Small driven pulley for a desk walker's main shaft. The belt is an endless round cord, 2 mm thick, and comes from a pulley of 30 mm pitch diameter at 190 rpm; the shaft should make about 355 rpm.

Take the belt's plane as zero, with the shaft's free end positive. A fixed wall stands at -2.2 mm. The shaft is printed in PLA; its tail is 8.03 mm across, ends at +8.5 mm and has a 2.1 mm cross hole at +4.6 mm. The pulley turns in an opening 22 mm wide, and the belt must come off over the free end without removing anything.

It carries 0.012 N m walking and about 0.04 N m when the belt slips. It must not turn on the shaft. Quantity is 20 a year, and there's no budget for tools.

The speed ratio settles the pitch diameter: 30 x 190 / 355 gives 16 mm. With the rim at 17.4 mm there is over 2 mm to each side of the opening.

Printing in solid PLA suits 20 a year. The pulley stands on its face at -1.9 mm. Its groove is a 60° V that wedges the cord, but not a symmetrical one: the lower flank leans 15° and the upper one, which overhangs in the printer, 45°. That needs no support.

The 8.35 mm bore slides on easily. Grip comes from a 2 x 16 mm spring pin through pulley and shaft at +4.6 mm. The hole here is 1.97 mm, so the pulley holds the pin, and the pin's ends stay inside the rim. A set screw would have only printed plastic to bite on.

The body runs from -1.9 to +7.3 mm. That leaves 0.3 mm to the wall, and nothing stands beyond the rim at the free end to stop the belt.

The part in CadQuery (millimetres):

```python
"""Worm pulley. It slides on the tail of the main shaft, which is a worm, and a spring pin through both locks it"""

from math import cos, radians, tan
import cadquery as cq

EDGE = 0.4
SPRING_PIN_D = 2
SPRING_PIN_L = 16
SPRING_PIN_PRESS = 0.03
BELT_D = 2
GROOVE_FLANKS, GROOVE_FLOOR, GROOVE_RIM = (15, 45), 1.2, 0.7  # degrees; under and over the cord's centre
WORM_PULLEY_R, WORM_PULLEY_BORE, WORM_PULLEY_SPAN, PULLEY_PIN_Z = 8, 8.35, (-1.9, 7.3), 4.6


def turned(outline):
    """A solid of revolution about z from (radius, height) points."""
    return cq.Workplane("XZ").polyline(outline).close().revolve(360, (0, 0), (0, 1))


def sheave(pitch_r, span):
    """A pulley's disc along z, with the belt's cord at pitch_r on z = 0. Its 60 degree V wedges the cord; the flank that overhangs in the printer slopes at 45 degrees"""
    (low, high), rim, floor = span, pitch_r + GROOVE_RIM, pitch_r - GROOVE_FLOOR
    steep, sloping = [[(r, way * (BELT_D / 2 / cos(radians(flank)) + (r - pitch_r) * tan(radians(flank)))) for r in (rim, floor)] for way, flank in zip((-1, 1), GROOVE_FLANKS)]
    return turned([(0, low), (rim, low), *steep, *sloping[::-1], (rim, high), (0, high)])


pulley = (
    sheave(WORM_PULLEY_R, WORM_PULLEY_SPAN)
    .faces(">Z").edges().chamfer(EDGE)
    .faces(">Z").workplane(origin=(0, 0, 0)).hole(WORM_PULLEY_BORE)
    .edges(cq.selectors.RadiusNthSelector(0)).chamfer(EDGE)
)
spring_pin = (
    cq.Workplane("XZ")
    .center(0, PULLEY_PIN_Z)
    .circle((SPRING_PIN_D - SPRING_PIN_PRESS) / 2)
    .extrude(SPRING_PIN_L, both=True)
)

result = pulley.cut(spring_pin)
```
